- Body of a classroom robot car; 5,000 a year. Origin: middle of the underside; x rearward, z up; mm.
- Lid board 131.5 × 83.5 × 1.6, plus tongues over the side and rear sockets out to the shell's faces, top at z 28; M3 screws (±60, ±36).
- Hub stubs Ø9 at x 33, z 14; each may press 75 N on its wall. Tyres stand 92 apart.
- Gearboxes: x 6.7 to 44.3, y ±18.5 to ±37.3, z 2.75 to 25.25; motors ahead to x -20.
- Cell Ø18.6 × 68 at x 18, z 11.8.
- 2.2 mm screws, seats at z 7.5: motor clamp (2.5, ±13.2), (48.6, ±21), its webs backed at x 33, y ±13.6; drive board (-24.5, ±32), pilots (-39.5, ±32); sonar holder (-51, ±25), its foot 57 wide and 2 thick, over the caster's well.
- Floor: sensors 10.2 × 5.8 at x -35.6, y 0, ±12, ±26; hood 6.5 × 13.7 at x -25.4; caster Ø20.5 to z 4.8, with a rounded Ø18 cup to z 7, at x -53.2, pegs Ø4.7 at y ±16.
- Front: transducers Ø12 at y ±13.5, z 17.
- Rear: speaker Ø20 at y -20.5, z 14; USB-C 8.94 × 3.2 under lid.
- Sides: sockets 24 × 5.4 under lid, x -40.
- Brick pins, front and sides: Ø4.9, 8 pitch, counterbore 6.2 × 0.8, lip 7.1 in.

Almost every neighbour needs a seat or an opening, and 5,000 a year pays for one mould that forms them all. ABS is tough enough for a classroom. Four slides make the openings in the walls, so everything inside can draw upward with 0.6° of draft.

The tub is 136 × 88 × 28 mm, 17 by 11 brick pitches, with 2 mm walls and a 1.8 mm floor. Behind each column of brick holes a sleeve ends 7.1 mm in, where the pin's lip opens. Core-outs 5 mm deep between the holes take out the thick plastic.

The lid rests on four corner posts with melted-in M3 inserts, and on ribs along its edge. The posts are cored from below.

The wheel holes are 9.8 mm: the 9 mm stubs run clear and come to rest after 0.4 mm. With a 0.6 mm lead-in, 75 N on 9 × 1.4 mm of wall is 6 MPa.

The caster's well is open at the top, where another piece covers it.

The part in build123d (millimetres):

```python
"""Shell."""

from math import atan2, copysign, degrees, radians, sqrt, tan
from build123d import *

UP = (Align.CENTER, Align.CENTER, Align.MIN)
DOWN = (Align.CENTER, Align.CENTER, Align.MAX)
SIDES = (-1, 1)  # left, right
DRAFT = 0.6  # of moulded walls that state no other, the shell's outside too
SLOPE = tan(radians(DRAFT))
LAND = 2.8  # the part of a moulded seat that has no draft
PCB = 1.6
PITCH = 8
PIN_D = 4.9
PIN_SINK_D, PIN_SINK = 6.2, 0.8
PIN_GRIP = 7.1  # the pin's lip opens behind this length
LIP_ROOM_D, LIP_ROOM = 5.8, 8.8  # trough in the floor for the lip of a pin in the lowest row, and how far in it ends
WAIST_W, WAIST_R, WAIST_DEEP = 5, 3.5, 5  # core-outs between the holes
LENGTH, WIDTH, HEIGHT = 136, 88, 28
CORNER = 4
WALL = 2
FLOOR = 1.8
RIB = 1.2
SEAT = HEIGHT - PCB  # the lid's underside
PILLAR_W = 7.6
FRONT_PINS = [(s * 24, 3) for s in SIDES]  # y, holes in the column
SIDE_PINS = [(-52, 2), (-44, 1), (-12, 1), (-4, 2)]  # x, holes in the column
PORT_X = (-46, -34)
PORT_W = 12
PORT_H = 5.4
PORT_MID = sum(PORT_X) / 2
NOTCH_PLAY = 0.3  # sideways; the notches' floors bear on the sockets
USB_W, USB_H, USB_L = 8.94, 3.2, 7.3  # USB-C receptacle
LID_SCREWS = [(sx * 60, sy * 36) for sx in SIDES for sy in SIDES]
INSERT_D, INSERT_L = 4, 4
POST_D = 7.6
BOSS_D, BOSS_H, PILOT_D, PILOT_FLOOR = 4.8, 7.5, 1.75, 1.3  # for 2.2 tapping screws
LEAD_IN = 0.3
EDGE_RIB_X = -22  # carries the lid's edge
USB_RIB_Y = 2.7  # two ribs hold the charging socket against the lid
MOTOR_RIBS_X = (22, 39)  # each gearbox stands on two rails, against two ribs
AXLE_X, AXLE_H = 33, HEIGHT / 2
STUB_D = 9
AXLE_HOLE = STUB_D + 0.8  # runs clear, and takes the stub when someone leans on the car
TT_W = 22.5
TT_T = 18.8
MOTOR_Y = 18.5  # the gearbox's inner face
MOTOR_SLIDE = 4.6  # pushed outward by this, through the wall
CLAMP_PLAY = 0.05
CLAMP_SCREWS = [(x, s * y) for x, y in ((2.5, 13.2), (48.6, 21)) for s in SIDES]
CELL_D, CELL_L, CELL_X, CELL_H = 18.6, 68, 18, 11.8
SADDLES_X, SADDLE_W, SADDLE_T, SADDLE_H = (-6, AXLE_X), 27.2, 1.1, CELL_H - 1.5
CELL_PLAY, STOP_W, STOP_H, STOP_WEB = 1, 10, 8, 3
SPEAKER_D = 20
SPEAKER_Y, SPEAKER_Z, SPEAKER_GUIDE = -20.5, 14, 10.8  # the last: to the ribs beside it
GRILLE_D, GRILLE_PITCH = 2.2, 3.4
CASTER_X = -53.2
CAGE_H = 4.8
PEG_Y = 2 * PITCH
WELL_D, WELL_WALL, WELL_TOP_D = 21, 1.3, 16  # takes the castor's cup; the sonar holder's foot shuts it
DRIVE_X = -32
DRIVE_SCREWS, DRIVE_PINS = ([(DRIVE_X + sx * 7.5, sy * 32) for sy in SIDES] for sx in (1, -1))
DRIVE_POST_D = 3.4
DRIVE_PIN_D = 1.9
LINE_X, LINE_Y = -35.6, (-26, -12, 0, 12, 26)
LINE_L = 10.2
LINE_W = 5.8
COLOUR_X = -25.4
HOOD_L = 6.4
HOOD_W = 13.6
SONAR_Y, SONAR_H, SONAR_D, SONAR_PLAY = 13.5, 17, 12, 0.3
HOLDER_T = 2
HOLDER_W = 57
HOLDER_SCREWS = [(-51, s * 25) for s in SIDES]
HOLDER_GUIDE = 6


def rib(length, width, height):
    """A drafted wall on z = 0; length and width hold at its top."""
    grow = 2 * height * SLOPE
    with BuildPart() as part:
        with BuildSketch():
            Rectangle(length + grow, width + grow)
        extrude(amount=height, taper=DRAFT)
    return part.part


def post(d, height):
    """A drafted round post on z = 0; d holds at its top."""
    return Solid.make_cone(d / 2 + height * SLOPE, d / 2, height)


def pin(d, length):
    """The hole for a peg or an insert, on z = 0: a straight land, and draft above it."""
    with BuildPart() as part:
        with BuildSketch(Plane.XZ):
            Polygon((0, 0), (d / 2, 0), (d / 2, LAND), (d / 2 - (length - LAND) * SLOPE, length), (0, length), align=None)
        revolve(axis=Axis.Z)
    return part.part


def wall_plane(name):
    """On a wall's outside at the shell's underside: x runs along the product's x or y, against it on the rear and left walls, z into the shell."""
    origin, along, inward = {"front": ((-LENGTH / 2, 0, 0), (0, 1, 0), (1, 0, 0)), "rear": ((LENGTH / 2, 0, 0), (0, -1, 0), (-1, 0, 0)),
                             "left": ((0, -WIDTH / 2, 0), (-1, 0, 0), (0, 1, 0)), "right": ((0, WIDTH / 2, 0), (1, 0, 0), (0, -1, 0))}[name]
    return Plane(origin, along, inward)


def shell_body(inset=0, floor=0):
    """The tub's outside, or with inset and floor the room in it."""
    with BuildPart() as body:
        with BuildSketch(Plane.XY.offset(HEIGHT)):
            RectangleRounded(LENGTH - 2 * inset, WIDTH - 2 * inset, CORNER - inset)
        extrude(amount=floor - HEIGHT, taper=DRAFT)
        if floor:
            fillet(body.edges().group_by(Axis.Z)[0], 0.6)
    return body.part


def pillar(holes):
    """The sleeve behind a column of brick holes; it stands on the floor, and its depth runs along y."""
    with BuildPart() as part:
        add(rib(PILLAR_W, PIN_GRIP - 1.2, PITCH * (holes - 0.5) + PILLAR_W / 2 - 1))
        fillet(part.edges().group_by(Axis.Z)[-1].filter_by(Axis.Y), 3.2)
    return Pos(0, 0, 1) * part.part


def brick_holes(name):
    """The middles of a wall's brick holes, on its plane."""
    plane = wall_plane(name)
    columns = {"front": FRONT_PINS, "rear": []}.get(name, SIDE_PINS)
    return [((plane.x_dir.X + plane.x_dir.Y) * u, PITCH * (k + 0.5)) for u, count in columns for k in range(count)]


def wall_openings(name):
    """All that is cut into one wall from outside."""
    plane, holes = wall_plane(name), brick_holes(name)
    way = plane.x_dir.X + plane.x_dir.Y
    with BuildPart() as cuts:
        with BuildSketch(plane):
            if name == "front":
                with Locations([(s * SONAR_Y, SONAR_H) for s in SIDES]):
                    Circle(SONAR_D / 2 + SONAR_PLAY)
            elif name == "rear":  # charging socket and speaker grille
                with Locations((0, HEIGHT)):
                    Rectangle(USB_W + 2 * NOTCH_PLAY, PCB + USB_H, align=(Align.CENTER, Align.MAX))
                with Locations((way * SPEAKER_Y, SPEAKER_Z)):
                    Circle(GRILLE_D / 2)
                    for ring in (1, 2):
                        with PolarLocations(ring * GRILLE_PITCH, 6 * ring):
                            Circle(GRILLE_D / 2)
            else:
                with Locations((way * PORT_MID, HEIGHT)):
                    Rectangle(2 * (PORT_W + NOTCH_PLAY), PCB + PORT_H, align=(Align.CENTER, Align.MAX))
                with Locations((way * AXLE_X, AXLE_H)):
                    Circle(AXLE_HOLE / 2)
        extrude(amount=WALL + 0.6)
        if name in ("left", "right"):  # lead-in for the wheel's stub
            with Locations(plane * Pos(way * AXLE_X, AXLE_H)):
                Cone(AXLE_HOLE / 2 + 2 * LEAD_IN, AXLE_HOLE / 2, 2 * LEAD_IN, align=UP)
        for u, z in holes:
            with Locations(plane * Pos(u, z)):
                Cylinder(PIN_D / 2, PIN_GRIP + 0.6, align=UP)
                Cylinder(PIN_SINK_D / 2, PIN_SINK + (HEIGHT - z) * SLOPE, align=UP)
        if holes:
            with BuildSketch(plane):
                with Locations([(u, z - PITCH / 2) for u, z in holes]):
                    Rectangle(WAIST_W, PITCH / 2)
                with Locations(holes + [(u, -z) for u, z in holes if z < PITCH]):
                    Circle(WAIST_R, mode=Mode.SUBTRACT)
            extrude(amount=WAIST_DEEP)
    return cuts.part


def floor_openings():
    """All that is cut into the shell from below"""
    r, top = WELL_D / 2, WELL_TOP_D / 2
    with BuildPart() as cuts:
        with BuildSketch():
            with Locations([(LINE_X, y) for y in LINE_Y]):
                RectangleRounded(LINE_L + 1.2, LINE_W + 1.2, 0.5)
            with Locations((COLOUR_X, 0)):
                RectangleRounded(HOOD_L + 0.6, HOOD_W + 0.6, 1.3)
        extrude(amount=FLOOR, taper=3)
        with BuildSketch(Plane.XZ.shift_origin((CASTER_X, 0, 0))):
            Polygon((0, 0), (r + LEAD_IN, 0), (r, LEAD_IN), (r - 0.06, CAGE_H + 0.3), (top + 0.1, BOSS_H - 0.5), (top, BOSS_H), (0, BOSS_H), align=None)
        revolve(axis=Axis((CASTER_X, 0, 0), (0, 0, 1)))
        with Locations([(CASTER_X, s * PEG_Y) for s in SIDES]):
            add(pin(PIN_D, PIN_GRIP))
            Cone(PIN_D / 2 + 0.4, PIN_D / 2, 0.4, align=UP)
        with Locations(LID_SCREWS):
            add(post(PIN_D - 0.4, SEAT - INSERT_L - 3.5))  # cores the corner posts out
    return cuts.part


def saddle():
    """Carries the cell, and backs the clamp's cheeks against the push that puts a wheel on"""
    with BuildPart() as part:
        add(rib(SADDLE_T, SADDLE_W, SADDLE_H - 1))
        with Locations((0, 0, CELL_H - 1)):
            Cylinder(CELL_D / 2, 2 * SADDLE_T, rotation=(0, 90, 0), mode=Mode.SUBTRACT)
    return part.part


def caster_well():
    """Its outside, with the sleeves for the two pegs"""
    r = WELL_D / 2 + WELL_WALL
    with BuildPart() as well:
        with BuildSketch(Plane.XZ):
            Polygon((0, 0), (r, 0), (r - 0.06, CAGE_H - 0.1), (WELL_TOP_D / 2 + 1.6, BOSS_H - 1), (0, BOSS_H - 1), align=None)
        revolve(axis=Axis.Z)
        with Locations([(0, s * PEG_Y) for s in SIDES]):
            add(post(PILLAR_W, PIN_GRIP - 1))
        add(rib(PILLAR_W - 3, 2 * PEG_Y, CAGE_H - 1))
    return well.part


inner_x, inner_y = LENGTH / 2 - WALL, WIDTH / 2 - WALL
mid = (PIN_GRIP + 1.2) / 2
bosses = CLAMP_SCREWS + DRIVE_SCREWS + HOLDER_SCREWS
with BuildPart() as shell:
    add(shell_body())
    add(shell_body(WALL, FLOOR), mode=Mode.SUBTRACT)
    # Sleeves behind the brick holes
    for y, holes in FRONT_PINS:
        add(Pos(mid - LENGTH / 2, y) * Rot(0, 0, 90) * pillar(holes))
    for s in SIDES:
        for x, holes in SIDE_PINS:
            add(Pos(x, s * (WIDTH / 2 - mid)) * pillar(holes))
        for (a, _), (b, _) in (SIDE_PINS[:2], SIDE_PINS[2:]):
            add(Pos((a + b) / 2, s * (WIDTH / 2 - mid), 1) * rib(5, PIN_GRIP - 1.6, 5.5))
    with Locations((0, 0, 1)):
        # Corner posts, tied into the corners and, at the front, to the next sleeve
        for x, y in LID_SCREWS:
            add(Pos(x, y) * post(POST_D, SEAT - 1))
            add(Pos(x, y) * Rot(0, 0, degrees(atan2(copysign(1, y), copysign(1, x)))) * Pos(6, 0) * rib(5, RIB - 0.2, 1.5 * PITCH))
            if x < 0:
                add(Pos(x + POST_D / 2, y + copysign(2, y)) * rib(3, 2, 1.5 * PITCH))
        # Ribs under the lid's edge, two of which guide the speaker, and under the charging socket
        with Locations([(EDGE_RIB_X, s * (inner_y - 0.75)) for s in SIDES]):
            add(rib(RIB - 0.2, 2.5, SEAT - 1))
        guides = [SPEAKER_Y + s * SPEAKER_GUIDE for s in SIDES]
        with Locations([(0.75 - inner_x, 0)] + [(inner_x - 0.75, y) for y in (*guides, -guides[1])]):
            add(rib(2.5, RIB - 0.2, SEAT - 1))
        reach = USB_L - WALL + 0.3
        with Locations([(inner_x + 0.5 - reach / 2, s * USB_RIB_Y) for s in SIDES]):
            add(rib(reach, RIB - 0.2, SEAT - USB_H - 1))
        # Rails under the gearboxes and ribs beside them
        rail = AXLE_H - TT_W / 2
        reach = inner_y + 0.5 - (MOTOR_Y + TT_T + CLAMP_PLAY + (SEAT - rail) * SLOPE)
        for s in SIDES:
            with Locations([(x, s * (inner_y + 0.5 - reach / 2)) for x in MOTOR_RIBS_X]):
                add(rib(RIB - 0.2, reach, SEAT - 1))
            with Locations([(x, s * (MOTOR_Y + TT_T / 2 - 1)) for x in MOTOR_RIBS_X]):
                add(rib(RIB, TT_T + MOTOR_SLIDE, rail - 1))
        # Screw bosses, the drive board's pilots, the sonar holder's guides, cell stops and speaker rests
        with Locations(bosses):
            add(post(BOSS_D, BOSS_H - 1))
        with Locations(DRIVE_PINS):
            add(post(DRIVE_POST_D, BOSS_H - 1))
            with Locations((0, 0, BOSS_H - 1)):
                Cylinder(DRIVE_PIN_D / 2, PCB, align=UP)
                with Locations((0, 0, PCB)):
                    Cone(DRIVE_PIN_D / 2, DRIVE_PIN_D / 2 - LEAD_IN, 1, align=UP)
        with Locations([(x, copysign(HOLDER_W / 2 + 0.2 + RIB / 2, y)) for x, y in HOLDER_SCREWS]):
            add(rib(HOLDER_GUIDE, RIB, BOSS_H + HOLDER_T - 1))
        for s in SIDES:
            with Locations((CELL_X + s * (CELL_L + RIB + CELL_PLAY) / 2, 0)):
                add(rib(RIB, STOP_W, STOP_H))
                with Locations([(s * STOP_WEB / 2, k * (STOP_W - RIB) / 2) for k in (-1, 0, 1)]):
                    add(rib(STOP_WEB, RIB - 0.2, STOP_H - 0.5))
        rest = SPEAKER_Z - sqrt((SPEAKER_D / 2 + 0.1) ** 2 - 5.4 ** 2)
        with Locations([(inner_x - 0.75, SPEAKER_Y + s * 6) for s in SIDES]):
            add(rib(2.5, RIB, rest - 1))
        with Locations((CASTER_X, 0)):
            add(caster_well())
        with Locations([(x, 0) for x in SADDLES_X]):
            add(saddle())
    with Locations([(x, y, SEAT) for x, y in LID_SCREWS]):
        add(Rot(180, 0, 0) * pin(INSERT_D, INSERT_L + 1.5), mode=Mode.SUBTRACT)
        Cone(INSERT_D / 2, INSERT_D / 2 + LEAD_IN, LEAD_IN, align=DOWN, mode=Mode.SUBTRACT)
    with Locations([(x, y, BOSS_H) for x, y in bosses]):
        Cylinder(PILOT_D / 2, BOSS_H - PILOT_FLOOR, align=DOWN, mode=Mode.SUBTRACT)
        Cone(PILOT_D / 2, PILOT_D / 2 + LEAD_IN, 0.4, align=DOWN, mode=Mode.SUBTRACT)
    for name in ("front", "rear", "left", "right"):
        add(wall_openings(name), mode=Mode.SUBTRACT)
        for u, z in brick_holes(name):
            if z < PITCH:
                with Locations(wall_plane(name) * Pos(u, z, LIP_ROOM)):
                    Cylinder(LIP_ROOM_D / 2, LIP_ROOM - PIN_GRIP - 0.25, align=DOWN, mode=Mode.SUBTRACT)
    add(floor_openings(), mode=Mode.SUBTRACT)

result = shell.part
```
